- 60 a year. The rear lid of a robot's elbow, over three small motors and their plugs; it comes off to reach them.
- It faces a milled aluminium rim, 20 mm wide. Datum: the forearm's axis, y sideways, z up.
- The rim's outline is a band stretched round circles (y, z, radius): (76, 4, 27), (76, 64, 27), (0, 50, 48), (−76, 64, 27), (−76, 4, 27), (−64, −74, 27), (0, −74, 30).
- M5 threads in the rim: (93, 34), (45, 83), (−45, 83), (−93, 20), (−40, −92), (56, −45).
- A 1 mm rubber gasket lies between.
- Leads may press lightly against the inside.
- Overspray and wash-down, IP65; it swings with the arm, so keep it light.

The lid has to seal a rim some 206 by 202 mm with only six screws, so the edge must be stiff and the rest light.

I cast it in A356: the curved outline costs nothing extra in a sand mould, and a pattern is cheap enough for 60 a year. The flange follows the rim and is 10 mm thick. Its joint face is milled flat from 3 mm of stock.

Inside the ring of screws the lid rises in a dome, 45 mm high with a wall of about 6. The shape stiffens it without ribs and gives the leads 39 mm more depth. Its edge is rounded by 22 outside and 16 inside, so wash water runs off and the leads find no corner in the dome itself. Its mouth, where the milled face meets the inner wall, stands at least 4 mm inside the rim's opening, and on a sharp edge there a lead could chafe through as the arm swings. So that edge is rounded by 2 mm all round after milling, which leaves at least 2 mm of flat between it and the gasket. The sides have 1.5° of draft.

Each 5.5 mm screw hole has a spot face 11 across and 2 deep, so the heads bear on flat metal.

CAD program (FreeCAD, mm):

```python
"""Motor cover."""

import math
import FreeCAD as App
import Part
from FreeCAD import Vector

DRAFT, STOCK = 1.5, 3  # of the sand castings
CLEAR = {3: 3.4, 4: 4.5, 5: 5.5, 6: 6.6, 8: 9, 10: 11, 12: 13.5, 16: 17.5}
CHAMBER = [(76, 4, 27), (76, 64, 27), (0, 50, 48), (-76, 64, 27), (-76, 4, 27), (-64, -74, 27), (0, -74, 30)]  # round the three wrist motors
DOME = [(52, 12, 32), (52, 42, 32), (-52, 42, 32), (-42, -50, 32), (-10, -50, 32)]  # of their cover
LID_HOLES = [(93, 34), (45, 83), (-45, 83), (-93, 20), (-40, -92), (56, -45)]
MOUTH_R = 2  # rounds the dome's mouth, on which leads may lie
CENTRE = [(0, 0)]


def polar(r, degrees, at=(0, 0)):
    return at[0] + r * math.cos(math.radians(degrees)), at[1] + r * math.sin(math.radians(degrees))


def hull(circles, x, grow=0):
    """A band stretched round circles (y, z, radius), which are listed anticlockwise, at height x."""
    pairs = list(zip(circles, [*circles[1:], circles[0]]))
    outs = [math.degrees(math.atan2(b[1] - a[1], b[0] - a[0]) - math.acos((a[2] - b[2]) / math.dist(a[:2], b[:2]))) for a, b in pairs]
    edges = []
    for k, (a, b) in enumerate(pairs):
        sweep = (outs[k] - outs[k - 1]) % 360
        start, middle, end = [Vector(x, *polar(a[2] + grow, outs[k - 1] + sweep * f, a)) for f in (0, 0.5, 1)]
        edges.append(Part.Arc(start, middle, end).toShape())
        edges.append(Part.LineSegment(end, Vector(x, *polar(b[2] + grow, outs[k], b))).toShape())
    return Part.Wire(edges)


def bore(d, a, b, at=CENTRE):
    return [Part.makeCylinder(d / 2, b - a, Vector(a, y, z), Vector(1, 0, 0)) for y, z in at]


def drafted(circles, parting, end, edge, grow=0):
    """A cast body that tapers from the parting to its end, where its edge is rounded."""
    inset = abs(end - parting) * math.tan(math.radians(DRAFT))
    body = Part.makeLoft([hull(circles, parting, grow), hull(circles, end, grow - inset)], True, True)
    return body.makeFillet(edge, [e for e in body.Edges if abs(e.CenterOfMass.x - end) < 1e-3])


def motor_cover_casting():
    """Its joint face lies at x = 0, its dome toward -x."""
    chamber = drafted(CHAMBER, STOCK, -10, edge=3)
    dome = drafted(DOME, 0, -45, edge=22)
    return chamber.fuse(dome).removeSplitter()


def motor_cover_core():
    return drafted(DOME, STOCK, -39, edge=16, grow=-6)


cover = motor_cover_casting()
cover = cover.cut(motor_cover_core())
cover = cover.cut(bore(400, 0, 10)).removeSplitter()

# before the screw holes, while the mouth is the joint face's only opening
joint = max(cover.Faces, key=lambda f: f.CenterOfMass.x)
mouth = [w for w in joint.Wires if not w.isSame(joint.OuterWire)][0]
cover = cover.makeFillet(MOUTH_R, mouth.Edges)

cover = cover.cut(bore(CLEAR[5], -10, 0, LID_HOLES))
cover = cover.cut(bore(11, -10, -8, LID_HOLES))

result = cover.removeSplitter()
Part.show(result)
```
